- Guides and insulates the coil where it turns round the end of a stator tooth.
- Datum: motor axis and the core's end face. There are twelve teeth, 30 degrees apart, each 13 mm wide.
- Slot film 0.25 mm thick lies along both flanks of the tooth and along the slots' floor, 53 mm from the axis, and stands 2.5 mm out of the core. The wire must not press on its edge.
- The coil, 39 turns of 0.9 mm wire, lies between 41.2 and 52.5 mm radius.
- A 2 mm hole in the core at 53.5 mm radius, on the tooth's centre line, is free for locating.
- At the rear end, a flat ring board rests 8.5 mm above the core.
- The winding needle comes from the bore and needs a 2 mm lane between neighbours.
- Winding tension, then varnish and class F heat.
- 480,000 a year, the same piece at both ends of the core.

Wire must cross from one slot to the next without touching iron or cutting the film. A moulding in PBT with 30 % glass stands the heat, and 480,000 a year pays for the tool.

A plinth 2.7 mm high fills the space between the films and ends 0.2 mm above their edges. On it a saddle 13.6 mm wide reaches just over both films, with its edges rounded to 0.9 mm, so the wire bends over plastic.

Two cheeks, 8.5 mm high, keep the coil in place and carry the ring board. The inner one is 19 mm wide, which leaves 2.2 mm to its neighbour for the needle. The outer one is 26.4 mm wide and rests on the core's back.

The underside is cored to walls of 1.4 mm, with a rib under the middle of the saddle, so that the part shrinks evenly. A 1.8 mm tapered peg finds the core's hole. The mould parts at the top of the plinth.

The model, in CadQuery:

```python
"""Tooth insulator. It stands on the tooth's end (z = 0), between the liners, and lifts the wire over their edges."""

import cadquery as cq

TOOTH_W = 13
SLOT_TO = 53
LINER_T = 0.25
PLINTH_H, SADDLE_H, CHEEK_H, CHEEK_T = 2.7, 3.7, 8.5, 1.4
CHEEK_W = (19, 26.4)  # inner and outer cheek
PEG_R, PEG_HOLE_D, PEG_PLAY, PEG_L = 53.5, 2, 0.2, 2.5  # locates each insulator on its tooth
COIL_FROM = 41.2

SADDLE_W, SADDLE_R = TOOTH_W + 2 * (LINER_T + 0.05), SADDLE_H - PLINTH_H - 0.1

inner, outer, wide = COIL_FROM - CHEEK_T, SLOT_TO + 0.05, TOOTH_W - 0.1
insulator = (
    cq.Workplane("XY", origin=(inner, 0, 0))
    .box(outer - inner, wide, PLINTH_H, centered=(False, True, False))
    .union(
        cq.Workplane("XY", origin=(outer, 0, 0))
        .box(CHEEK_T, CHEEK_W[1], PLINTH_H, centered=(False, True, False))
    )
)
for x, width in zip((inner, outer), CHEEK_W):
    cheek = (
        cq.Workplane("XY", origin=(x + CHEEK_T / 2, 0, PLINTH_H))
        .rect(CHEEK_T, width)
        .extrude(CHEEK_H - PLINTH_H, taper=0.8)
    )
    insulator = insulator.union(cheek)

saddle = (
    cq.Workplane("XY", origin=(inner + CHEEK_T / 2, 0, PLINTH_H))
    .box(outer - inner, SADDLE_W, SADDLE_H - PLINTH_H, centered=(False, True, False))
    .edges("|X and >Z")
    .fillet(SADDLE_R)
)
insulator = insulator.union(saddle)

# cored to an even wall, with a rib under the middle of the saddle
core = (
    cq.Workplane("XY", origin=((COIL_FROM + outer) / 2, (wide - CHEEK_T) / 4, 0))
    .placeSketch(cq.Sketch().rect(outer - COIL_FROM, (wide - 3 * CHEEK_T) / 2).vertices().fillet(0.8))
    .extrude(SADDLE_H - CHEEK_T, taper=2)
)
insulator = insulator.cut(core).cut(core.mirror("XZ"))

peg = cq.Solid.makeCone(
    (PEG_HOLE_D - PEG_PLAY) / 2 - 0.2,
    (PEG_HOLE_D - PEG_PLAY) / 2,
    PEG_L,
    pnt=cq.Vector(PEG_R, 0, -PEG_L),
)
insulator = insulator.union(cq.Workplane(obj=peg))

result = insulator
```
